One M10 hexagon bolt clamps the ankle block of a prosthetic foot to a carbon fibre spring. Something must spread the load of its head.

- Bolt: 30 mm long, head 17 mm across flats with a round bearing face 16 mm across, clamping with 20 kN.
- Spring: flat there, 42 mm wide and 11 mm thick, with a 10.5 mm hole on its centre line.
- At least 15 mm of the bolt must remain for the thread beyond the spring.
- Pressure on the laminate: no more than 80 MPa.
- Sweat and rain get in.
- Yearly need: 1,500.

Bearing directly on the spring, the bolt's head would press with 20,000 / 114 mm², about 175 MPa, over twice what the laminate is allowed. A 26 mm disc with a 10.5 mm hole has 444 mm² and brings that down to 45 MPa on average, and it sits well within the 42 mm width.

It is 3 mm thick, which leaves 30 - 11 - 3 = 16 mm of bolt for the thread. Hardened 420 stainless resists the head's pressure, and stands the wet better than plain steel. The washer is turned from bar, parted off and faced flat on the side that meets the spring. On the head's side, the outer edge and the hole have 0.5 mm chamfers.

The model, in OpenSCAD:

```openscad
// Load washer.

$fn = 96;

bolt_hole = 10.5;
washer_d = 26;
washer_t = 3;
edge = 0.5;

rotate_extrude()
    polygon([
        [bolt_hole / 2, 0],
        [washer_d / 2, 0],
        [washer_d / 2, washer_t - edge],
        [washer_d / 2 - edge, washer_t],
        [bolt_hole / 2 + edge, washer_t],
        [bolt_hole / 2, washer_t - edge]
    ]);
```
